Design the plate that closes the front of a router's welded base and holds two gantry ball screws. Datum: floor and machine centre line; the tubes end in one plane.

- Two tubes end at x = ±(615 to 715), z = 590 to 740; two more at x = ±(715 to 815), z = 605 to 705.
- Screw axes: x = ±786, z = 790. Each anchor is 88 wide and 64 high, with four M8 screws at ±30 and ±22.
- Right anchor: behind the plate, tapped, screwed from the front. Left anchor: in front, screwed into the plate. The left screw's 20 mm end passes through and is laid in sideways with its nut drive already built.
- Load per screw: 3 kN tension, plus 1.6 kN rated or 4.8 kN peak thrust.
- A tool rack takes M6 screws at x = -665, -415, -165, z = 690, and x = -692, -138, z = 808. A sheet apron is welded on beside it.
- Room: x within ±855, z from 588 to 848, but only to 844 beyond x = ±725, under the lip of the deck's edge.

One flat plate can cap all four tubes and carry both anchors, so I laser-cut it from 12 mm S235 and weld it on. The body is 1430 x 250. Ears reach out to x = ±830, the anchors' outer edge.

The left screw cannot be threaded through a hole, so that ear has a 22 mm slot, open at the side, for the 20 mm end. Its four anchor holes are tapped M8. The right ear has 9 mm clearance holes, because there the anchor holds the thread. Five M6 threads take the rack. Threads are cut after welding, when the frame has stopped moving.

The ear bends about the top of the outer tube, 85 mm below the screw. At rated thrust, 4600 x 85 / (115 x 12² / 6) = 142 MPa if that edge works alone. At peak the same sum gives 240 MPa, about yield. The plate inboard shares the load, but I want the peak case tested.

The model, in CadQuery:

```python
"""Front plate. Its z = 0 is the lower edge, 590 above the floor; y runs back from the front face."""

import cadquery as cq

CLEAR = {3: 3.4, 4: 4.5, 5: 5.5, 6: 6.6, 8: 9, 10: 11}


def both(half, middle=0):
    """Two values, one to each side of a middle."""
    return (middle - half, middle + half)


def shifted(points, x=0, z=0):
    return [(a + x, b + z) for a, b in points]


FRAME_X = 715
TUBE = 100
LONG_H = 150
CROSS_H = 100
LEG_TOP = 590
RAIL_TUBE_Z = 655
END_T, END_X, END_EAR_Z = 12, 830, 825
END_TOP = LEG_TOP + LONG_H + CROSS_H
APRON_Z = 828
RACK_X, RACK_Z, RACK_L, RACK_T = -415, 942, 600, 3
RACK_H = 232
RACK_SCREWS, RACK_EAR = [(x, -RACK_H - 20) for x in (-250, 0, 250)], 40
RACK_EARS = [(x, APRON_Z - RACK_Z - RACK_EAR / 2) for x in both(RACK_L / 2 - RACK_T - RACK_EAR / 2)]
X_SCREW_X = 786
X_SCREW_Z = 790
ANCHOR_SCREWS = [(x, z) for x in both(30) for z in both(22)]

ear = RAIL_TUBE_Z - TUBE / 2 - LEG_TOP
top, ear_top, screw = END_TOP - LEG_TOP, END_EAR_Z - LEG_TOP, X_SCREW_Z - LEG_TOP

ears = cq.Workplane("XY", origin=(0, 0, ear)).box(2 * END_X, END_T, ear_top - ear, centered=(True, False, False))

piece = (
    cq.Workplane("XY")
    .box(2 * FRAME_X, END_T, top, centered=(True, False, False))
    .union(ears)
)
piece = (
    piece.edges("|Y")
    .filter(lambda e: abs(abs(e.Center().x) - FRAME_X) < 1 and 1 < e.Center().z < top - 1)
    .fillet(5)
)
piece = piece.edges("|Y").edges("<X or >X").edges("<Z").fillet(8)
piece = piece.edges("|Y").edges("<X or >X").edges(">Z").fillet(3)
piece = piece.edges("|Y").edges(">Z").fillet(3)

slot = (
    cq.Workplane("XZ", origin=(-END_X, 0, screw - 11))
    .rect(END_X + 11 - X_SCREW_X, 22, centered=False)
    .extrude(-END_T)
    .edges("|Y and >X")
    .fillet(10)
)

result = (
    piece.cut(slot)
    .copyWorkplane(cq.Workplane("XZ"))
    .pushPoints(shifted(ANCHOR_SCREWS, -X_SCREW_X, screw))
    .hole(8)
    .pushPoints(shifted(ANCHOR_SCREWS, X_SCREW_X, screw))
    .hole(CLEAR[8])
    .pushPoints(shifted(RACK_SCREWS + RACK_EARS, RACK_X, RACK_Z - LEG_TOP))
    .hole(6)
)
```
